Design the footstep that runs along one side of a toy brick wagon. Two clips hold it, 40 mm apart; each is 2 mm high and grips an upright 3.2 mm bar that is pushed in from the outer side. With the datum midway between the bar axes, level with the clips' undersides, the deck's side and the axle-box caps lie 4.1 mm inboard. The table is 28.2 mm below. The load bed is 3.2 mm above, and wide loads may overhang, so nothing may stand higher. Outboard there is 4 mm of room. The step carries only itself, but must keep its height and come off by hand. It should take system studs, so that it matches the wagon. 400,000 a year are needed, two per wagon.

With no load but its own weight, the step can be one ABS moulding: a board of 47 x 7.6 x 2.6 mm with a round bar rising at each clip. The board's inner edge stays 0.3 mm clear of the axle-box caps.

Friction alone would let the bars creep through the clips. A 7.4 mm collar therefore sits under each clip and a 4.4 mm head above it, with 2.2 mm of plain bar between them for the 2 mm clip. The head ends level with the load bed, so an overhanging load passes over it.

Six studs stand along the board. The outer two merge with the feet of the bars, which leaves four open.

The tool parts through the bars' axes and opens sideways, so bars, collars and heads release without slides. The gate is hidden under the board. The board is solid, and 2.6 mm of ABS may sink a little.

The part in CadQuery (millimetres):

```python
"""Step. A studded footboard on two system bars, each held in its clip between a collar and a head.

The origin lies midway between the bars in the board's underside, 15.1 mm below the clips' undersides.
"""

import cadquery as cq

PITCH, PLATE_H, GAP = 8, 3.2, 0.2
SOCKET = 4.8
STUD_GRIP = 0.02  # on the diameter: about 2 N a stud, so that a child can pry the pieces apart
STUD_D, STUD_H = SOCKET + STUD_GRIP, 1.7
BAR_D = 3.2
DRAFT = 0.5
EASE = 0.2
DECK_Z = 25
LEVEL_1, LEVEL_2 = DECK_Z + PLATE_H, DECK_Z + 2 * PLATE_H
CLIP_X = 2.5 * PITCH
CLIP_H = 2
BOARD_Z, BOARD_L, BOARD_W, BOARD_T = 13.1, 47, 7.6, 2.6
COLLAR_D, COLLAR_H = 7.4, 2.2
KNOB_D = 4.4  # the hanger's head over the clip


def studs(nx, ny, z):
    return (
        cq.Workplane("XY", origin=(0, 0, z))
        .rarray(PITCH, PITCH, nx, ny)
        .circle(STUD_D / 2)
        .extrude(STUD_H)
        .faces(">Z")
        .edges()
        .fillet(EASE)
    )


top, collar, tip = BOARD_T, LEVEL_1 - BOARD_Z, LEVEL_2 - BOARD_Z
knob = collar + CLIP_H + GAP
hanger = (
    cq.Workplane("XZ")
    .polyline([
        (0, top / 2), (BAR_D / 2, top / 2), (BAR_D / 2, collar - COLLAR_H - EASE), (COLLAR_D / 2, collar - COLLAR_H),
        (COLLAR_D / 2, collar - EASE), (BAR_D / 2, collar), (BAR_D / 2, knob), (KNOB_D / 2, knob),
        (KNOB_D / 2, tip - EASE), (KNOB_D / 2 - EASE, tip), (0, tip),
    ])
    .close()
    .revolve(360, (0, 0, 0), (0, 1, 0))
)
part = (
    cq.Workplane("XZ")
    .center(0, BOARD_T / 2)
    .rect(BOARD_L, BOARD_T)
    .extrude(BOARD_W / 2, both=True, taper=DRAFT)
    .union(studs(6, 1, top - EASE / 2))
    .union(hanger.translate((-CLIP_X, 0, 0)))
    .union(hanger.translate((CLIP_X, 0, 0)))
)

result = part
```
